This is the lower deck of a six-armed drone's inner frame, 80 a year. Datum: body centre; seen from above with the nose towards you, x right, y aft.

It must go in through a round mouth of 292 mm. M4 screws join it to:
- arm fittings at radii 117 and 135 mm, every 60 degrees from x;
- brace feet at radius 131.3 mm, at 7.1, 67.1, 172.9, 187.1, 247.1 and 352.9 degrees;
- leg clamps at (±94, ±102);
- payload posts at (±94, ±79).

Each of the four arm fittings that don't lie on the x axis has a foot, 4.5 mm thick, which rests on the plate over the nearest leg clamp and payload post. The screws of both pass through it.

A circuit board stands on four self-clinching standoffs at (±54, ±31), which need 4.2 mm holes. They are of hardened stainless steel, for hard sheet. A 40 mm square fan sits on the belly at (0, 110), and air leaves at (0, -110). Two sockets with 18 mm nuts come up at (-80, -36) and (-80, -57).

Each arm pushes or pulls 640 N in the plate's plane. A hard landing puts 370 N up into each leg clamp. Every gram counts.

The arms load the plate in its own plane, and a landing's 370 N goes straight through it from the leg clamp into the fitting's foot above, so a thin, strong sheet does the job: 1.5 mm 7075-T6, laser cut and anodised. At an arm, two screws share 640 N, which is 320 / (4 x 1.5) = 53 MPa of bearing pressure.

The disc is 288 mm across and passes the mouth with 2 mm all round. The leg clamps' holes then lie only 3 mm from the rim, the tightest edge on the plate.

Weight comes out where no screw sits: a 104 mm eye in the middle and four 54 mm windows at (±88, ±44). About 19 mm of metal stays between eye and window. One of the windows also clears the two sockets' nuts. A square opening of 44 mm leaves 2 mm round the fan, and the outlet gets the same opening.

The 26 screw holes are 4.5 mm, cut by the laser. The four standoff holes are reamed to 4.2 mm, because a self-clinching part needs a true hole.

CAD program (CadQuery, mm):

```python
"""Floor plate."""

from math import cos, radians, sin
import cadquery as cq


def sind(a): return sin(radians(a))


def cosd(a): return cos(radians(a))


def polar(r, a): return (r * cosd(a), r * sind(a))


def corners(x, y): return [(x, y), (-x, y), (-x, -y), (x, -y)]


CLEAR = {2.2: 2.5, 2.5: 2.9, 3: 3.4, 4: 4.5}  # clearance holes
ARMS = 6
AZIMUTHS = [360 // ARMS * k for k in range(ARMS)]
VENTS = [(0, 110), (0, -110)]
FAN = (40, 10)
PLATE, PLATE_R = 1.5, 144
ROOT_S = 111
ROOT_SCREWS = (6, 24)
STRUT_APOTHEM = 121
STRUT_SCREW = 51
STRUT_BAYS = {30: 1, 90: 1, 150: -1, 210: 1, 270: 1, 330: -1}  # azimuth: 1 if the strut rises anticlockwise; the side arms' roots hang from their neighbours
FLOOR_WINDOWS, FLOOR_WINDOW_D, FLOOR_EYE_D = corners(88, 44), 54, 104
STANDOFFS = corners(54, 31)
CLINCH_D = 4.2
HOOP_Y = 102
CLAMP_X = 94
POST_OFFSET = 23
POSTS = corners(CLAMP_X, HOOP_Y - POST_OFFSET)


def strut_foot(a, hand):
    x, y = polar(STRUT_APOTHEM, a)
    dx, dy = polar(STRUT_SCREW, a - 90 * hand)
    return (x + dx, y + dy)


ROOT_HOLES = [polar(ROOT_S + s, a) for a in AZIMUTHS for s in ROOT_SCREWS]
BLOCK_SCREWS = corners(CLAMP_X, HOOP_Y)
STRUT_FEET = [strut_foot(a, hand) for a, hand in STRUT_BAYS.items()]
BELLY_HOLES = ROOT_HOLES + STRUT_FEET + POSTS + BLOCK_SCREWS

vents = (
    cq.Workplane("XY")
    .pushPoints(VENTS)
    .rect(FAN[0] + 4, FAN[0] + 4)
    .extrude(PLATE)
    .edges("|Z")
    .fillet(5)
)

plate = (
    cq.Workplane("XY")
    .circle(PLATE_R)
    .circle(FLOOR_EYE_D / 2)
    .pushPoints(FLOOR_WINDOWS)
    .circle(FLOOR_WINDOW_D / 2)
    .pushPoints(BELLY_HOLES)
    .circle(CLEAR[4] / 2)
    .pushPoints(STANDOFFS)
    .circle(CLINCH_D / 2)
    .extrude(PLATE)
    .cut(vents)
)

result = plate
```
